Needed at 300 a year, this upright piece fixes a safety scanner's guard to the cut rear corner of a truck's floor slab. The corner's face is 276 mm long, reaches from 50 to 126 mm above the ground, and has two M10 threads 95 mm up, 60 mm either side of the guard's middle; covers begin at 192 mm. In front, the piece carries two level guard plates, 150 mm wide, with their outer faces 60 and 190 mm above the ground and their tips 235 mm out from the slab's face; it must take a 500 N footstep on the upper tip, and let the scanner's cable, in a grommet for a 24 mm hole, pass above the slab at 160 mm.

The footstep sets the thickness. It bends the web with 500 N x 232 mm = 116 N m. The weakest section is at the cable hole, where 126 mm of width remains. In 6.35 mm plate that gives 137 MPa, well inside S355.

The web is a plain laser-cut rectangle, 150 mm wide like the guard plates and 130 mm high, so both plates can be welded to its front at its top and bottom edges. It stays 2 mm below the covers.

Two 11 mm holes take the M10 screws. The slab backs the web only up to 126 mm, and the 24 mm cable hole begins at 148 mm, so the cable goes straight in over the slab.

CAD program (CadQuery, mm):

```python
"""Guard web."""

import cadquery as cq

T_PAD = 6.35
CLEARANCE = {3: 3.4, 4: 4.5, 5: 5.5, 6: 6.6, 8: 9, 10: 11, 12: 13.5, 16: 17.5, 20: 22}  # ISO 273 medium
SIDES = (-1, 1)  # left, right
SCANNER_WIRE = (60, 160)  # y, z
CORNER_R = 75
CORNER_Z = (60, 190)
CORNER_SCREWS = [(s * 60, 95) for s in SIDES]
WIRE_HOLE = 24


def make_guard_web():
    return (
        cq.Workplane("XZ")
        .moveTo(0, sum(CORNER_Z) / 2)
        .rect(2 * CORNER_R, CORNER_Z[1] - CORNER_Z[0])
        .pushPoints(CORNER_SCREWS)
        .circle(CLEARANCE[10] / 2)
        .pushPoints([(0, SCANNER_WIRE[1])])
        .circle(WIRE_HOLE / 2)
        .extrude(T_PAD)
    )


result = make_guard_web()
```
